At the nozzle end of an extruder's sheet guard, something must hold the guard in shape and close it round the hot nozzle holder.

Positions are from the screw's axis, in mm.

- The guard's inside: 57 wide, top at 34, upper corners cut at 45° by 14.4 with bends of radius 2.
- A cover plate closes the guard at −47.5, on two M4 screws at ±15.
- The guard is fixed by M3 screws in both sides, at heights 11 and −41. All these screws lie 4 in from the guard's end.
- The holder is Ø26 and hot, up to 500 °C. A union nut, Ø42, must pass for service. No gap may exceed 12.5.
- Insulation, Ø52, of soft mineral fibre, ends 9 in from the guard's end when cold. It is tied to the hot steel, which is held at its cool end, 270 behind the insulation's end, and grows toward the nozzle.
- Loads: handling and light knocks.
- Quantity: 150 a year.

The plate is a frame that fills the guard's inside, so its edges are the natural place for the threads. That sets the thickness: 8 mm leaves 2 mm or more of metal each side of an M4 whose axis lies 4 in, and stays 1 mm clear of the insulation when cold. At 500 °C the steel has grown by 270 × 11.5 × 10⁻⁶ × 480 = 1.5 mm and takes the insulation with it, which then presses up to 0.5 mm against the plate. The soft fibre gives that much.

The outline follows the guard, with corners of radius 2. The hole is 44: the 42 mm nut passes, and the ring-shaped gap to the 26 mm holder is 9, under the 12.5 allowed. The hot holder doesn't touch the plate, so aluminium will do. 5052 sheet is laser-cut to shape, then the edges are drilled and tapped in a jig.

Beside the hole only 6.5 mm of metal remains at axis height, too little for an M3 drilled 7 deep. At height 11 there is 9.4, so the side threads, 6 deep, end in solid metal. The two M4 threads below go 8.2 deep.

CAD program (FreeCAD, mm):

```python
"""End plate."""

from math import sqrt

import FreeCAD as App
import Part
from FreeCAD import Vector

NY = Vector(0, -1, 0)
PITCH = {3: 0.5, 4: 0.7, 5: 0.8, 6: 1.0}  # ISO metric coarse


def tapped(out, mouths, d, depth):
    """Like holes in one face, which looks along out. A tapped hole is drawn at its major diameter."""
    drilled = depth + 2 * PITCH[d]  # how deep the drill goes before a tap
    core = d - PITCH[d]
    holes = []
    for mouth in mouths:
        holes.append(Part.makeCylinder(d / 2, depth, mouth, out * -1))
        holes.append(Part.makeCylinder(core / 2, drilled, mouth, out * -1))
    return holes


Y_SHROUD = 124
Y_FLANGE_BACK = 132
SHROUD_HALF, SHROUD_TOP, SHROUD_CHAMFER, SHROUD_BOTTOM, SHROUD_T, SHROUD_BEND = 29.5, 35, 15, -47.5, 1, 2
SHROUD_SCREWS_Y = (11, -41)
SHROUD_SCREW_IN = 4
BACK_SCREW_X = 15
FRAME_T = Y_FLANGE_BACK - Y_SHROUD
FRAME_HALF = SHROUD_HALF - SHROUD_T

# shroud screws
END_SIDE_TAPS = []
for side in (-1, 1):
    mouths = [Vector(side * FRAME_HALF, y, SHROUD_SCREW_IN) for y in SHROUD_SCREWS_Y]
    END_SIDE_TAPS += tapped(Vector(side, 0, 0), mouths, 3, 6)

# back plate screws
FRAME_BACK_TAPS = tapped(NY, [Vector(side * BACK_SCREW_X, SHROUD_BOTTOM, SHROUD_SCREW_IN) for side in (-1, 1)], 4, 8.2)
END_HOLE = 44


def gabled(half, top, chamfer_size, bottom, radius, thickness):
    """A rectangular plate with its two upper corners cut at 45 degrees."""
    right = [(half, bottom), (half, top - chamfer_size), (half - chamfer_size, top)]
    points = [Vector(x, y, 0) for x, y in right + [(-x, y) for x, y in right[::-1]]]
    outline = Part.Face(Part.makePolygon(points + points[:1]))
    solid = outline.extrude(Vector(0, 0, thickness))
    corners = [e for e in solid.Edges
               if abs(e.CenterOfMass.z - thickness / 2) < 0.01 and e.CenterOfMass.y > bottom + 1]
    return solid.makeFillet(radius, corners)


plate = gabled(SHROUD_HALF - SHROUD_T, SHROUD_TOP - SHROUD_T, SHROUD_CHAMFER - SHROUD_T * (2 - sqrt(2)),
               SHROUD_BOTTOM, SHROUD_BEND, FRAME_T)
plate = plate.cut(Part.makeCylinder(END_HOLE / 2, FRAME_T))
for hole in FRAME_BACK_TAPS + END_SIDE_TAPS:
    plate = plate.cut(hole)

result = plate
Part.show(result)
```
